The nose closes the electronics bay of a spray drone at the front. Datum: middle of the front beam's face; x across, f forward, z up.

M4 screws come out of the beam at (±118, ±15). A foam strip, 4 mm thick and squeezed to 3 mm, seals against the beam's top edge. At z = 30 a cover's sealed rim lies above: f = 112 in front between x = ±87, then 45° back to the beam at ±199. A radar bracket, flush with the beam's face, is screwed on at x = ±80 and ±110, z = -75; with its radar it weighs about 0.8 kg. Cables enter from behind at (72, 10) and (0, -51), in 9 and 16 mm grommets; the first leaves through the floor.

A camera and height sensor, 0.34 kg, hang on a plate under the floor at z = -114. Its M4 screws are at (x, f) = (-86, 27), (-86, 57), (12, 27) and (12, 79); the plate's drawing places six M3 heads and two 18 mm cable ways.

Sun, rain, chemicals; 200 a year.

I shape it as a tub, open at the top and drawn from its mould that way, with 1° of draft and a 2.5 mm wall. ASA keeps its strength in sun. It is large and needs bosses, pads and many holes, so a mould is justified even at 200 a year.

The tub is about 270 mm wide, but the cover's rim is wider near the beam. The side walls therefore flare out at the top, and a lip runs out to x = ±190 under the rim's seal. The flares blend into the walls with R1.5 outside and R3.5 inside.

At its top the back wall stands 3 mm off the beam for the foam strip. Round pads bridge that gap at all eight M4 screws, so tightening them doesn't bow the wall. One slide forms pads and holes.

On both sides of the tub the lip's back edge stands 3 mm off the beam too, at f = 3, so it squeezes the 4 mm strip there by 1 mm. At f = 4 it would only touch the strip and let spray in.

Four bosses inside the floor take threaded inserts for the plate. The gate feeds the floor from below at x = -20, f = 41, where the plate can clear the sprue's stub.

CAD program (build123d, mm):

```python
"""Nose. The origin is the drone's middle at ground level, with z up and forward as -y; the brief's datum is at (0, -243, 685)."""

from collections import namedtuple
from functools import cache
from math import radians, sqrt, tan
from build123d import *

ADD = Mode.ADD
CUT = Mode.SUBTRACT
Y = Vector(0, 1, 0)
Z = Vector(0, 0, 1)
SIDES = (-1, 1)
PITCH = {3: 0.5, 4: 0.7, 5: 0.8, 6: 1.0, 8: 1.25}  # ISO metric coarse
CLEAR = {3: 3.4, 4: 4.5, 5: 5.5, 6: 6.6, 8: 9.0}
ARM_Z = 685
FRAME = 243
BEAM_H = 60
FRAME_TOP = ARM_Z + BEAM_H / 2
NOSE_FRONT, NOSE_X, NOSE_LOW, NOSE_KNEE, NOSE_CHIN, NOSE_WALL, FACET = -355, 135, 571, 595, 16, 2.5, 442
NOSE_BACK, NOSE_FLARE, NOSE_DRAFT = -246, 691, 1
NOSE_LIP = 190  # the lip's ends reach under the cover's seal
FLARE_BLEND, FLARE_CORE_BLEND = 1.5, 3.5  # where the flares leave the side walls, outside and inside
CRADLE_SCREWS = [(x, 610) for x in (-110, -80, 80, 110)]
NOSE_SCREWS = [(x, ARM_Z + z) for x in (-118, 118) for z in (-15, 15)]
CHIN_SCREWS = [(-86, -300), (-86, -270), (12, -322), (12, -270)]
ALTIMETER_AT = (-40, -296)
GIMBAL_AT = (68, -295)
DAMPERS = [(GIMBAL_AT[0] + x, GIMBAL_AT[1] + y) for x in (-28, 28) for y in (-16, 20)]
PUMP_CABLE_AT, PUMP_CABLE_X, PUMP_CABLE_Z, PUMP_CABLE_HOLE, RADAR_CABLE_AT = (110, -258), 72, 695, 9, (0, 634)
Bore = namedtuple("Bore", "at way d depth kind", defaults=["drilled"])  # kind: drilled, reamed, tapped (through) or blind (tapped)


def rod(at, way, d, length, mode=ADD, end_d=None):
    with Locations(Plane(at, z_dir=way)):
        if end_d is None:
            Cylinder(d / 2, length, align=(Align.CENTER, Align.CENTER, Align.MIN), mode=mode)
        else:
            Cone(d / 2, end_d / 2, length, align=(Align.CENTER, Align.CENTER, Align.MIN), mode=mode)


def outline(points):
    """A closed sketch through (u, v) or (u, v, corner radius)."""
    with BuildSketch() as sketch:
        with BuildLine():
            Polyline([p[:2] for p in points], close=True)
        make_face()
        for u, v, radius in (p for p in points if len(p) == 3):
            fillet(sketch.vertices().sort_by_distance((u, v, 0))[0], radius)
    return sketch.sketch


def mirrored(points):
    """Half an outline on +v, and its mirror image."""
    return [*points, *[(p[0], -p[1], *p[2:]) for p in reversed(points)]]


def along_z(sketch, z0, z1, mode=ADD):
    extrude(Plane.XY.offset(z0) * sketch, z1 - z0, dir=Z, mode=mode)


def drill(bores):
    for b in bores:
        rod(b.at, b.way, b.d, b.depth, CUT)
        if b.kind == "blind":
            rod(b.at, b.way, b.d - PITCH[b.d], b.depth + 2 * PITCH[b.d], CUT)


def faceted(facets, edge, inset=0):
    """A convex body behind facets (point, outward normal), its edges rounded; inset gives the room inside a wall."""
    with BuildPart() as body:
        Box(2000, 2000, 2000)
        for at, normal in facets:
            split(bisect_by=Plane(at, z_dir=normal).offset(-edge), keep=Keep.BOTTOM)
        offset(amount=edge - inset, kind=Kind.ARC)
    return body.part


def both_sides(facets):
    return [((s * x, y, z), (s * a, b, c)) for (x, y, z), (a, b, c) in facets for s in SIDES]


def up(places, z, d, depth, kind="drilled"):
    return [Bore((x, y, z), Z, d, depth, kind) for x, y in places]


@cache
def nose_form(inset):
    """The nose's outside, or with its wall as inset the mould's core: a tub that flares under the cover's overhang."""
    draft, slope = tan(radians(NOSE_DRAFT)), NOSE_CHIN / (NOSE_KNEE - NOSE_LOW)
    drawn_in = (FRAME_TOP - NOSE_KNEE) * draft
    corner = (NOSE_X, NOSE_X - FACET + drawn_in * sqrt(2), NOSE_KNEE)
    shared = [*both_sides([(corner, (1, -1, -draft * sqrt(2)))]), ((0, NOSE_BACK, FRAME_TOP), (0, 1, -draft)), ((0, 0, FRAME_TOP + 10), Z)]
    with BuildPart() as part:
        add(faceted([*shared, *both_sides([(corner, (1, 0, -draft)), (corner, (1, 0, -slope)), (corner, (1, -1, -slope * sqrt(2)))]), ((0, NOSE_FRONT, FRAME_TOP), (0, -1, -draft)),
                     ((0, NOSE_FRONT + drawn_in, NOSE_KNEE), (0, -1, -slope)), ((0, 0, NOSE_LOW), -Z)], 4, inset))
        add(faceted([*both_sides([((NOSE_X, NOSE_X - FACET + 2, FRAME_TOP), (1, -1, -2 * draft)), ((NOSE_X, 0, NOSE_FLARE), (1, 0, -1.2))]),
                     ((0, NOSE_BACK - 1, FRAME_TOP), (0, 1, -2 * draft)), ((0, -330, 0), -Y), ((0, 0, NOSE_FLARE - 20), -Z), shared[-1]], 4, inset))
        seam = Compound(part.edges(Select.NEW))
        split(bisect_by=Plane.XY.offset(FRAME_TOP + inset), keep=Keep.BOTTOM)
        fillet([edge for edge in part.edges() if seam.distance_to(edge @ 0.5) < 1e-3], FLARE_CORE_BLEND if inset else FLARE_BLEND)
    return part.part


NOSE_BACK_BORES = [*[Bore((x, -FRAME, z), -Y, CLEAR[4], 8) for x, z in (*NOSE_SCREWS, *CRADLE_SCREWS)], Bore((PUMP_CABLE_X, -FRAME, PUMP_CABLE_Z), -Y, PUMP_CABLE_HOLE, 8),
                   Bore((RADAR_CABLE_AT[0], -FRAME, RADAR_CABLE_AT[1]), -Y, 16, 8)]


@cache
def make_nose():
    with BuildPart() as part:
        add(nose_form(0))
        lip = [(NOSE_BACK, NOSE_LIP, 1.5), (NOSE_LIP - FACET + 2, NOSE_LIP, 1.5), (NOSE_X - FACET + 2, NOSE_X)]  # its back edge squeezes the foam strip
        along_z(outline([(x, y, *r) for y, x, *r in mirrored(lip)]), FRAME_TOP - NOSE_WALL, FRAME_TOP)
        for x, z in (*NOSE_SCREWS, *CRADLE_SCREWS):
            rod((x, -FRAME, z), -Y, 9.6, 5.6, end_d=10)
        add(nose_form(NOSE_WALL), mode=CUT)
        for x, y in CHIN_SCREWS:
            rod((x, y, NOSE_LOW), Z, 10, 10, end_d=9.6)
        drill([*NOSE_BACK_BORES, *up(CHIN_SCREWS, NOSE_LOW, 5, 10), *up([ALTIMETER_AT, GIMBAL_AT], NOSE_LOW, 18, NOSE_WALL),
               *up([*DAMPERS, *ALTIMETER_SCREWS], NOSE_LOW, 7, NOSE_WALL), *up([PUMP_CABLE_AT], NOSE_LOW, PUMP_CABLE_HOLE, NOSE_WALL)])
    return part.part


ALTIMETER_SCREWS = [(ALTIMETER_AT[0] + s * 28, ALTIMETER_AT[1]) for s in SIDES]

result = make_nose()
```
